All the electrics of a serving robot should stand in one place, facing backward, in reach of a service door in the left flank, behind the arm, that spans heights 290 to 630 above the floor. You're designing what carries them.

It fixes to the front of two upright posts, 25 mm wide and 216 apart between centres, with M5 threads at heights 300 and 660. Free height is 266 to 708. To mount:
- two motor driver boards, 72 x 76, M3 holes 64 x 68 apart; motor leads come from below
- a main board, 150 x 96, M3 holes at (±70, ±43) and (0, ±31) from its middle; leads from head and arms come from above
- a 180 mm switchgear rail, two M4 screws 160 apart, devices 84 high, wired at top and bottom
- a plug socket, 78 x 26, M3 holes 70 apart

Together they weigh about a kilogram. Yearly need: 120.

Everything has to fit between the posts, 191 mm clear, so the devices are stacked in the order their wires arrive. The drivers sit lowest, side by side at height 322, near the motors. The rail follows at 445, near the middle of the door. The plug socket is at 548, and the main board on top at 628. That leaves about 43 mm between drivers and switchgear, and 48 above it, for wires to turn into the terminals.

The panel is a flat plate, 241 x 410, as wide as the posts' outer faces. It is laser-cut from 2 mm 5052: stiff enough for a kilogram held at four corners, and soft enough for press-in fixings. Sixteen 4.2 mm holes take M3 standoffs and two of 5.4 take M4 nuts for the rail. Every board can then be unscrewed from the back, by a hand through the door, with no loose nuts in front. Four 5.5 mm holes meet the posts' threads.

The part in build123d (millimetres):

```python
"""Board panel. The origin lies in the middle of its front face, 481 above the floor; x points to the robot's left, y down and z backward."""

from build123d import *

SIDES = (-1, 1)  # the robot's right side, then its left
CLEAR = {3: 3.4, 4: 4.5, 5: 5.5, 6: 6.6, 8: 9}  # clearance holes
CLINCH_HOLE = {3: 4.2, 4: 5.4, 5: 6.4}  # for self-clinching standoffs and nuts
TUBE = 25
PILLAR_X = 108
PANEL_SCREWS_Z = (300, 660)
PANEL, PANEL_T, PANEL_Z = (2 * PILLAR_X + TUBE, 410), 2, 481
PANEL_SCREWS = [(s * PILLAR_X, z) for s in SIDES for z in PANEL_SCREWS_Z]
DIN_Z = 445
DIN_SCREWS = [(s * 80, DIN_Z) for s in SIDES]
HARNESS_AT = (48, 548)
HARNESS_FIXING = 70
HARNESS_SCREWS = [(HARNESS_AT[0] + s * HARNESS_FIXING / 2, HARNESS_AT[1]) for s in SIDES]
DRIVER_X = 50
DRIVER_Z = 322
DRIVER_HOLES = [(sx * 32, sy * 34) for sx in SIDES for sy in SIDES]
MAIN_Z = 628
MAIN_HOLES = [(x, s * y) for x, y in ((-70, 43), (0, 31), (70, 43)) for s in SIDES]
PANEL_STANDOFFS = [*((s * DRIVER_X + x, DRIVER_Z + y) for s in SIDES for x, y in DRIVER_HOLES), *((x, MAIN_Z + y) for x, y in MAIN_HOLES), *HARNESS_SCREWS]


def holes_in(*patterns):
    """Round holes as one sketch, from (places, diameter) pairs."""
    with BuildSketch() as holes:
        for places, d in patterns:
            with Locations(*places):
                Circle(d / 2)
    return holes.sketch


patterns = ((PANEL_SCREWS, CLEAR[5]), (DIN_SCREWS, CLINCH_HOLE[4]), (PANEL_STANDOFFS, CLINCH_HOLE[3]))
with BuildPart() as panel:
    with BuildSketch():
        RectangleRounded(*PANEL, 8)
        add(holes_in(*(([(x, PANEL_Z - z) for x, z in places], d) for places, d in patterns)), mode=Mode.SUBTRACT)
    extrude(amount=PANEL_T)

result = panel.part
```
